Ten keys of a hand remote, as one part between circuit board and front shell. Datum: board's top z = 0; x across, y along; mm.

1. Ten switches, 1.5 high, at (0, 54), (±8.2, 40), (0, 18), (±10.5, 18), (0, 28.5), (0, 7.5) and (±8.2, -7.5).
2. The shell lies from z 4.3 to 5.9. Its openings, with 0.2 of play included, are 17.4 x 8.4 at (0, 54), 12.4 x 8.4 at the four paired places, and 29.4 x 29.4 with round corners at (0, 18), shared by a middle key and four arrows.
3. Screw bosses 4.7 across pass through at (±11, 0). Two more stand on the board at (±11, 63).
4. The board is 31 wide and begins at y -14.
5. Used with wet hands; each key returns by itself.
6. 60,000 a year.

Silicone springs back by itself and bridges the gaps round the keys, so one moulded mat replaces ten keys and their springs. It is liquid silicone, moulded with the keys in the cavity.

The mat is 1 mm thick and lies under the shell. A 1 mm skirt round its edge stands on the board and holds it up, leaving a hollow 3.3 mm high. Over each switch a pip 2.4 mm across reaches down to 0.2 mm above the switch, so no key is held pressed at rest.

The keys stand 1.2 mm out of the shell, with edges rounded by 0.6 mm. Middle key and arrows share one large opening, so they are one block. A groove 0.8 mm wide and 1.8 mm deep round a 13 mm square lets the middle move with less pull on the arrows. Two holes of 4.4 mm fit over the screw bosses at y 0, and the mat ends at y 59.5, short of the other two. Holes of 5.2 mm would clear the bosses, but each would leave a ring 0.25 mm wide open to the board, 0.7 mm from the shell's opening for a lower key, so water from wet hands could run in to the switches. At 4.4 mm the silicone is stretched by 0.3 mm over each boss, grips it and closes this way. Key feel is to be tried on samples.

The part in CadQuery (millimetres):

```python
"""Keypad. Here z = 0 is the remote's back, so the board's top lies at z = 10.6."""

import cadquery as cq

PCB = 1.6
REMOTE_T = 16.5
REMOTE_WALL = 1.6
KEYS = [(0, 54, 17, 8, 3.5), (-8.2, 40, 12, 8, 3), (8.2, 40, 12, 8, 3), (0, 18, 29, 29, 9), (-8.2, -7.5, 12, 8, 3), (8.2, -7.5, 12, 8, 3)]  # x, y, width, length, corner
CROSS, CROSS_KEY, CROSS_REACH = KEYS[3], 13, 10.5
KEY_POINTS = [key[:2] for key in KEYS] + [(CROSS[0] + x * CROSS_REACH, CROSS[1] + y * CROSS_REACH) for x, y in ((1, 0), (0, 1), (-1, 0), (0, -1))]
Z_REMOTE_BOARD, REMOTE_BOARD, Z_KEY_MAT, KEY_SWITCH_H = 9, (-15.5, 15.5, -14, 68), 13.9, 1.5
REMOTE_SCREWS = [(x, y) for x in (11, -11) for y in (63, 0)]


def oblong(width, length, r, x, y, z0, z1, grow=0):
    """A block with rounded upright edges, its outline grown by grow."""
    return (
        cq.Workplane("XY", origin=(x, y, z0))
        .rect(width + 2 * grow, length + 2 * grow)
        .extrude(z1 - z0)
        .edges("|Z")
        .fillet(r + grow)
    )


Z_REMOTE_CEILING = REMOTE_T - REMOTE_WALL
KEY_MAT = (REMOTE_BOARD[1] - REMOTE_BOARD[0], 59.5 - REMOTE_BOARD[2], 2, (REMOTE_BOARD[0] + REMOTE_BOARD[1]) / 2, (REMOTE_BOARD[2] + 59.5) / 2)

board, top = Z_REMOTE_BOARD + PCB, REMOTE_T + 1.2

keypad = oblong(*KEY_MAT, board, Z_REMOTE_CEILING).cut(oblong(*KEY_MAT, board, Z_KEY_MAT, -1))

for x, y, width, length, r in KEYS:
    key = oblong(width, length, r, x, y, Z_REMOTE_CEILING, top).faces(">Z").edges().fillet(0.6)
    keypad = keypad.union(key)

# the groove round the middle key
groove = oblong(CROSS_KEY, CROSS_KEY, 3, *CROSS[:2], Z_REMOTE_CEILING + 1, top, 0.4).cut(
    oblong(CROSS_KEY, CROSS_KEY, 3, *CROSS[:2], Z_REMOTE_CEILING + 1, top, -0.4)
)
keypad = keypad.cut(groove)

z_plunger = board + KEY_SWITCH_H + 0.2
plungers = cq.Workplane("XY", origin=(0, 0, z_plunger)).pushPoints(KEY_POINTS).circle(1.2).extrude(Z_KEY_MAT - z_plunger)
keypad = keypad.union(plungers)

# grips the shell's 4.7 mm boss, to keep water from the switches
bosses = cq.Workplane("XY", origin=(0, 0, board)).pushPoints(REMOTE_SCREWS[1::2]).circle(2.2).extrude(Z_REMOTE_CEILING - board)
keypad = keypad.cut(bosses)

result = keypad
```
